- Body of a toy rowing boat. It floats about 150 g in fresh water and carries all other parts.
- Datum: bow at x = 0, centre line y = 0, keel z = 0; mm. At most 300 long.
- Deck plate: underside at z = 19, held by 2.6 mm tapping screws at (67, 0), (128, 0), (195, 0), (92, ±14.6) and (111.7, −22.4). Screw tips reach down to z = 11.
- Oar pivots: 4 mm stems turn at (138, ±51), shoulders at z = 36.7. A retaining clip grips each stem from 1.6 mm below its shoulder.
- Foam block 51 × 47 × 28, lower edges bevelled, centred at x = 238, underside z = 7.
- Strap over the foam: two sockets, 3.8 bore and 3.1 deep, mouths at (249, ±26.4, 32.4).
- An oar held at its tip loads its pivot with up to 27 N up or down on the long stroke, and 44 N on the short one.
- No leaks. 20,000 a year.

The hull must be watertight and carry fixings at many heights, so it is one ABS injection moulding with a 1.4 mm wall. The sides flare up to the bead, which lets the mould open straight.

Six bosses rise from the floor to z = 19. Their pilot holes taper from 2.2 to about 1.9 mm and are blind. They end at z = 8.5 or 6, below the screw tips, so no screw can pierce the bottom. Low ribs brace each boss.

A ledge stands out on each side for the oar pivot, 1.4 mm thick round its 4.3 mm hole. It widens toward the gunwale, to a root about 21.5 mm wide. If that root were 1.4 mm thick too, the short stroke's 44 N at 7.5 mm would give 47 MPa and might leave it bent, as ABS yields at about 40 to 45 MPa. So the ledge's top rises from z = 36.7 to the gunwale's 37 between the root and y = ±47.5, which stays clear of the stem's 6 mm shoulder. The root is 1.7 mm thick and bears 44 N at 32 MPa, and the long stroke's 27 N at 20 MPa. At the step, 17.5 mm wide and 3.5 mm from the pivot, 44 N gives 27 MPa in the thinner part.

Two ribs carry the foam, and upright stops hold its ends. Two cored posts end in 3.75 mm pegs for the strap. Short crush ribs and a tight seat at the root let a thumb push the strap home. A low bulwark rises toward the bow.

The model, in CadQuery:

```python
"""Hull."""

import math
import cadquery as cq

DRAFT = 0.7  # degrees, on deep walls where no other is named
PEG_EASE, PEG_RIB_L, PEG_SEAT = 0.05, 0.8, 0.6  # a peg's core is under its hole; only three short ribs and a seat at its root are tight, so a thumb pushes it home
BITE = 0.1  # how far crush ribs stand into what holds them, each side
PLAY = 0.3  # running clearance in mouldings, on the diameter
PILOT = 2.1
LENGTH, HULL_WALL = 272, 1.4
BEAD_Z, GUNWALE_Z, BEAD_OUT, BULWARK_IN = 35.3, 37, 1.2, 0.4
TRANSOM_X = 268
GUNWALE = [(0, 0), (1.3, 5.5), (5, 12), (11, 18), (21, 25), (33, 31), (47, 36), (66, 40.7), (88, 43.3), (112, 44.2), (140, 43.4), (200, 39.7), (LENGTH, 34.3)]  # x, half beam
SIDE_FOOT = [(19, 0), (20, 3.5), (22, 8), (26, 12.5), (33, 17.5), (42, 22), (54, 26), (70, 29.3), (90, 31.5), (112, 32.4), (140, 32.1), (200, 29.6), (265, 25.4)]  # the sides, carried down to z = 0
BOTTOM = [(0, 36, 50), (8, 23.5, 52), (16, 14, 50), (26, 7.5, 43), (40, 3.4, 32), (60, 0.9, 21), (86, -0.1, 14.5), (125, -0.2, 12), (170, 0.4, 12.5), (220, 1.9, 14), (276, 4.3, 15.5)]  # x, keel height, rise at RISE_Y
RISE_Y = 35
SHEER = [(-2, 42), (50, 39.9), (116, GUNWALE_Z - 0.2)]  # top of the bow's bulwark
LOCK_X = 138
LOCK_Y = 51
LEDGE_Z, LEDGE_TIP, LEDGE_ROOT = 36.7, 55.8, 11.5
LEDGE_STEP = 47.5  # from the root to here the ledge is as high as the gunwale, to bear the short stroke's 44 N
PAD_Y, PAD_L, PAD_W, PAD_H = 25.7, 9, 3.4, 1.3  # eyes on the stern shelf
STRAP_X = 249
STRAP_Y = 26.4
STRAP_HOLE = 2.4
STRAP_PEG, STRAP_PEG_L, STRAP_PRESS, POST_TOP = 3.8, 2.8, 0.08, 32.4  # the posts under the strap
FLOAT_X, FLOAT_L, FLOAT_W, FLOAT_Z = 238, 51, 47, 7  # 64 cm3 lift 62 g, and the swamped boat weighs 47 g under water
FLOAT_RIB_Y = 9
BASE_Z = 19
FOOT_X, FOOT_Y = 92, 14.6  # two of the deck plate's screws, at y = FOOT_Y and -FOOT_Y
HOLDER_X0 = 133
HOLDER_X1 = 190
STEM_D = 4
SWITCH_X = 119.3
SWITCH_Y = -14.5
CASE_L = 15.2
CASE_SCREW = 7.9
STRIP_SCREW = 5
HULL_BOSSES = [(67, 0), (HOLDER_X0 - STRIP_SCREW, 0), (HOLDER_X1 + STRIP_SCREW, 0), (FOOT_X, -FOOT_Y), (FOOT_X, FOOT_Y),
               (SWITCH_X - CASE_L / 2, SWITCH_Y - CASE_SCREW)]


def slope(length, draft=DRAFT):
    return abs(length) * math.tan(math.radians(draft))


def boss(x, y, d, z0, z1):
    """A round boss or cored hole, d across at z0, drafted toward z1."""
    return cq.Solid.makeCone(d / 2, d / 2 - slope(z1 - z0), abs(z1 - z0), cq.Vector(x, y, z0), cq.Vector(0, 0, z1 - z0))


def peg(x, y, d, z0, z1, lead=0.3):
    """A straight peg from its root at z0, with a chamfered tip."""
    return cq.Workplane("XY", origin=(x, y, z0)).circle(d / 2).extrude(z1 - z0).faces(">Z").edges().chamfer(lead)


def ribbed_peg(x, y, d, z0, z1, press):
    """A peg that slips into a hole of d, down to a seat that is larger by press; its crush ribs still hold where the mouldings come out loose."""
    body = peg(x, y, d - PEG_EASE, z0, z1, 0.2).union(peg(x, y, d + press, z0, z0 + PEG_SEAT + 0.1, 0.1))
    r = d / 2 + BITE - 0.3
    for k in range(3):
        angle = math.radians(90 + 120 * k)
        rib = cq.Vector(x + r * math.cos(angle), y + r * math.sin(angle), z0)
        body = body.union(cq.Solid.makeCylinder(0.3, PEG_RIB_L, rib))
        body = body.union(cq.Solid.makeCone(0.3, 0.1, 0.8, rib + cq.Vector(0, 0, PEG_RIB_L)))
    return body


def drafted(x0, x1, y0, y1, z0, z1, draft=DRAFT):
    """A block of those sizes at z0 that narrows toward z1."""
    length, width, s = abs(x1 - x0), abs(y1 - y0), slope(z1 - z0, draft)
    return (
        cq.Workplane("XY", origin=((x0 + x1) / 2, (y0 + y1) / 2, z0))
        .rect(length, width)
        .workplane(offset=z1 - z0)
        .rect(length - 2 * s, width - 2 * s)
        .loft(ruled=True)
    )


def plan(rows, z, inset=0.0, stern=None):
    """The hull's outline at a height: one spline round the bow, and the transom."""
    points = [cq.Vector(x, -y, z) for x, y in rows[:0:-1]] + [cq.Vector(x, y, z) for x, y in rows]
    half = [0.0]
    for a, b in zip(GUNWALE, GUNWALE[1:]):
        half.append(half[-1] + math.dist(a, b))
    knots = [half[-1] - s for s in half[:0:-1]] + [half[-1] + s for s in half]
    line = cq.Edge.makeSpline(points, parameters=knots)
    tangents = [line.tangentAt(k, mode="parameter") for k in knots]
    points = [p + cq.Vector(t.y, -t.x, 0) * inset for p, t in zip(points, tangents)]
    for end, before in ((0, 1), (-1, -2)):
        way = points[end] - points[before]
        points[end] = points[end] + way * (((stern or rows[-1][0] - inset) - points[end].x) / way.x)
    return cq.Wire.assembleEdges([cq.Edge.makeSpline(points, parameters=knots), cq.Edge.makeLine(points[-1], points[0])])


def bottom(lift):
    """All that lies above the round bottom, moved inward by lift."""
    sections = []
    for k, (x, keel, rise) in enumerate(BOTTOM):
        before, after = BOTTOM[max(k - 1, 0)], BOTTOM[min(k + 1, len(BOTTOM) - 1)]
        rocker = (after[1] - before[1]) / (after[0] - before[0])
        keel += lift * math.hypot(1, rocker)
        rise += lift * (math.hypot(1, rocker, 2 * rise / RISE_Y) - math.hypot(1, rocker))
        y = 1.4 * RISE_Y
        high = rise * (y / RISE_Y) ** 2
        bilge = cq.Edge.makeBezier([cq.Vector(x, -y, keel + high), cq.Vector(x, 0, keel - high), cq.Vector(x, y, keel + high)])
        corners = [cq.Vector(x, y, keel + high), cq.Vector(x, y, 160), cq.Vector(x, -y, 160), cq.Vector(x, -y, keel + high)]
        sections.append(cq.Wire.assembleEdges([bilge] + [cq.Edge.makeLine(a, b) for a, b in zip(corners, corners[1:])]))
    return cq.Solid.makeLoft(sections)


def hull_body(inset):
    """The hull below its bead, solid: flared sides that meet the bottom in a chine."""
    foot = plan(SIDE_FOOT, 0, inset * 1.1)
    top = plan(GUNWALE, BEAD_Z, BEAD_OUT + inset * 1.1, TRANSOM_X - inset)
    return cq.Workplane(obj=cq.Solid.makeLoft([foot, top], True).intersect(bottom(inset)).Solids()[0])


opening = BEAD_OUT + HULL_WALL * 1.1

# bosses, posts and ribs on the floor
fittings = cq.Workplane("XY")
for x, y in HULL_BOSSES:
    fittings = fittings.union(boss(x, y, 5.5, -1, BASE_Z))
    fittings = fittings.union(drafted(x - 6, x + 6, y - 0.6, y + 0.6, -1, BASE_Z - 6))
for side in (-1, 1):
    fittings = (
        fittings.union(boss(STRAP_X, side * STRAP_Y, 5.2, 5, POST_TOP))
        .union(ribbed_peg(STRAP_X, side * STRAP_Y, STRAP_PEG, POST_TOP, POST_TOP + STRAP_PEG_L, STRAP_PRESS))
        .union(drafted(STRAP_X - 0.8, STRAP_X + 0.8, side * (FLOAT_W / 2 + 0.2), side * 36, 2, POST_TOP - 6))
        .union(drafted(FLOAT_X - FLOAT_L / 2 - 1.5, FLOAT_X + FLOAT_L / 2 + 1.5, side * (FLOAT_RIB_Y - 0.6), side * (FLOAT_RIB_Y + 0.6), 0, FLOAT_Z))
    )
    for end in (-1, 1):
        fittings = fittings.union(
            drafted(FLOAT_X + end * FLOAT_L / 2, FLOAT_X + end * (FLOAT_L / 2 + 2.2), side * (FLOAT_RIB_Y - 0.7), side * (FLOAT_RIB_Y + 0.7), 0, FLOAT_Z + 8)
        )

# oarlock ledges
ledge = (
    cq.Workplane("XY", origin=(0, 0, BEAD_Z))
    .polyline([(LOCK_X - LEDGE_ROOT, 42), (LOCK_X + LEDGE_ROOT, 42), (LOCK_X + 4.6, LEDGE_TIP), (LOCK_X - 4.6, LEDGE_TIP)])
    .close()
    .extrude(GUNWALE_Z - BEAD_Z)
    .edges("|Z and >Y")
    .fillet(4)
    .cut(drafted(LOCK_X - LEDGE_ROOT, LOCK_X + LEDGE_ROOT, LEDGE_STEP, LEDGE_TIP + 1, GUNWALE_Z + 1, LEDGE_Z))  # lower under the stem's shoulder
    .copyWorkplane(cq.Workplane("XY", origin=(0, 0, LEDGE_Z)))
    .pushPoints([(LOCK_X, LOCK_Y)])
    .cskHole(STEM_D + PLAY, STEM_D + PLAY + 0.6, 90)
)
pad = cq.Workplane("XY", origin=(LENGTH - PAD_W / 2 - 0.2, PAD_Y, GUNWALE_Z))
eye = (
    pad.rect(PAD_W, PAD_L).extrude(PAD_H).edges("|Z").fillet(0.9)
    .cut(cq.Workplane(pad.plane).rect(PAD_W - 2, PAD_L - 2.4).extrude(PAD_H).edges("|Z").fillet(0.3))
)
rim = (
    cq.Workplane(obj=plan(GUNWALE, BEAD_Z)).toPending().extrude(GUNWALE_Z - BEAD_Z)
    .union(ledge)
    .union(ledge.mirror("XZ"))
    .union(eye)
    .union(eye.mirror("XZ"))
    .cut(cq.Workplane(obj=plan(GUNWALE, BEAD_Z, opening, TRANSOM_X - HULL_WALL)).toPending().extrude(GUNWALE_Z - BEAD_Z))
)

high = SHEER[0][1] + 1
outside = cq.Solid.makeLoft([plan(GUNWALE, z, BULWARK_IN + slope(z - GUNWALE_Z)) for z in (GUNWALE_Z, high)], True)
inside = cq.Solid.makeLoft([plan(GUNWALE, z, BULWARK_IN + HULL_WALL - slope(z - GUNWALE_Z)) for z in (GUNWALE_Z, high)], True)
sheer = (
    cq.Workplane("XZ")
    .moveTo(*SHEER[0])
    .threePointArc(SHEER[1], SHEER[2])
    .lineTo(SHEER[0][0], SHEER[-1][1])
    .close()
    .extrude(60, both=True)
)
bulwark = cq.Workplane(obj=outside).cut(inside).intersect(sheer)

hull = hull_body(0).cut(hull_body(HULL_WALL).cut(fittings)).union(rim).union(bulwark)
for x, y in HULL_BOSSES:  # blind: nothing passes through the bottom
    hull = hull.cut(boss(x, y, PILOT + 0.1, BASE_Z, 8.5 if y else 6))
    hull = hull.cut(cq.Solid.makeCone(PILOT / 2 + 0.4, PILOT / 2, 0.4, cq.Vector(x, y, BASE_Z), cq.Vector(0, 0, -1)))
for y in (-STRAP_Y, STRAP_Y):  # the posts are cored
    hull = hull.cut(boss(STRAP_X, y, STRAP_HOLE - 0.2, POST_TOP + STRAP_PEG_L, 22))

result = hull
```
